- Job: ties the two long rails of a sweeper's chassis together and carries the deck. 600 a year.
- The rails are 80 mm high and 40 wide, with their inner faces 650 mm apart. The 5 mm deck lies on the rails' top faces and must rest on this part too.
- Worst position: a pair 300 mm apart carries the steered front wheel between them, through a 12 mm plate that meets their facing sides just under the deck. With shock and full traction, one of the pair sees 5.5 kN at mid-span.
- At another position, two 40 × 40 mm rubber pads need a flat upright face.
- Outdoors, wet and gritty.

At mid-span, 5.5 kN on 650 mm gives 5,500 × 0.65 / 4 = 894 N m if the ends are taken as free to turn. An 80 × 40 × 3 mm box tube set upright has, with its rounded corners, a section modulus of 13,400 mm³, so the stress is 67 MPa. S235 carries that easily.

The 80 mm height matches the rails, so the deck lies flat on all of them and the welds run the full depth of the joint. The flat sides take the wheel's plate and the rubber pads without brackets.

It is a plain square saw cut at 650 mm, with no holes, so one piece serves all four positions. It is welded in and powder coated with the chassis.

CAD program (FreeCAD, mm):

```python
"""Cross member."""

import FreeCAD as App
import Part
from FreeCAD import Vector

RAIL_Y = 345
RAIL_W = 40
RAIL_H = 80


def bar(length, w, h, radius):
    """A bar along X, centred on the axis, with its long edges rounded."""
    box = Part.makeBox(length, w, h, Vector(0, -w / 2, -h / 2))
    long_edges = [e for e in box.Edges if e.BoundBox.XLength > length / 2]
    return box.makeFillet(radius, long_edges)


def box_tube(length, w, h, wall):
    outer = bar(length, w, h, 1.5 * wall)
    inner = bar(length, w - 2 * wall, h - 2 * wall, wall / 2)
    return outer.cut(inner)


result = box_tube(2 * RAIL_Y - RAIL_W, RAIL_W, RAIL_H, 3)
Part.show(result)
```
